This axle carries the single front wheel of a toy mouse and turns with it, while the whole axle swings 25° about a vertical pin. Distances run along the axle from that pin: a plastic bush with a 2.15 mm bore holds it from −1.8 to +1.8 mm, the wheel's 4.6 mm long hub with a 1.98 mm bore is centred at 5 mm, the free end rolls under a fixed bar at 8.5 to 9.7 mm, and a curved wall stands at 10.75 mm. A pounce puts 100 N on the wheel; we use 100,000 a year, and the wheel has to go on without a gauge.

Between the bush and the bar the span is 9.1 mm. A point load of 100 N at the wheel would bend the axle by 225 N·mm; the hub spreads it over 4.6 mm, which takes off 57. That leaves 168 N·mm, or 214 MPa in a 2 mm bar, against about 300 MPa for drawn low-carbon wire. Fully swung, the bar meets it farther out, and that rises to about 240 MPa.

It is headed from wire, with a collar 2.9 mm across and 0.75 mm long. The wheel is pressed over a knurl until it meets the collar, which puts it 5 mm from the pin. The collar's other face runs 0.15 mm from the bush.

At 12 mm long, the axle reaches from 1.4 mm behind the pin to 10.6 mm ahead of it. The curved wall then leaves a gap of 0.15 mm at every angle of swing; with the gap at the bush, the end play is about 0.3 mm in all. Both ends are chamfered 0.3 mm.

The model, in CadQuery:

```python
"""Front axle. Its free end is at z = 0, and the axis of the pin that it swings about crosses it at z = 10.6."""

import cadquery as cq

AXLE_D = 2.0
AXLE_CHAMFER = 0.3
COLLAR = (2.9, 0.75)
ROLLER_HUB = (3.8, 4.6)
KING_Y = -5.0
FRONT_AXLE_L = 12.0
FRONT_REACH = 10.6
FRONT_COLLAR = KING_Y + FRONT_REACH + ROLLER_HUB[1] / 2


def axle_profile(length, collar):
    """Radius and height of an axle's corners. It has a collar for a hub to stop on."""
    r, c = AXLE_D / 2, AXLE_CHAMFER
    return [
        (0, 0),
        (r - c, 0),
        (r, c),
        (r, collar),
        (COLLAR[0] / 2, collar),
        (COLLAR[0] / 2, collar + COLLAR[1]),
        (r, collar + COLLAR[1]),
        (r, length - c),
        (r - c, length),
        (0, length),
    ]


profile = axle_profile(FRONT_AXLE_L, FRONT_COLLAR)

# knurled under each hub, and drawn smooth
result = cq.Workplane("XZ").polyline(profile).close().revolve(360, (0, 0), (0, 1))
```
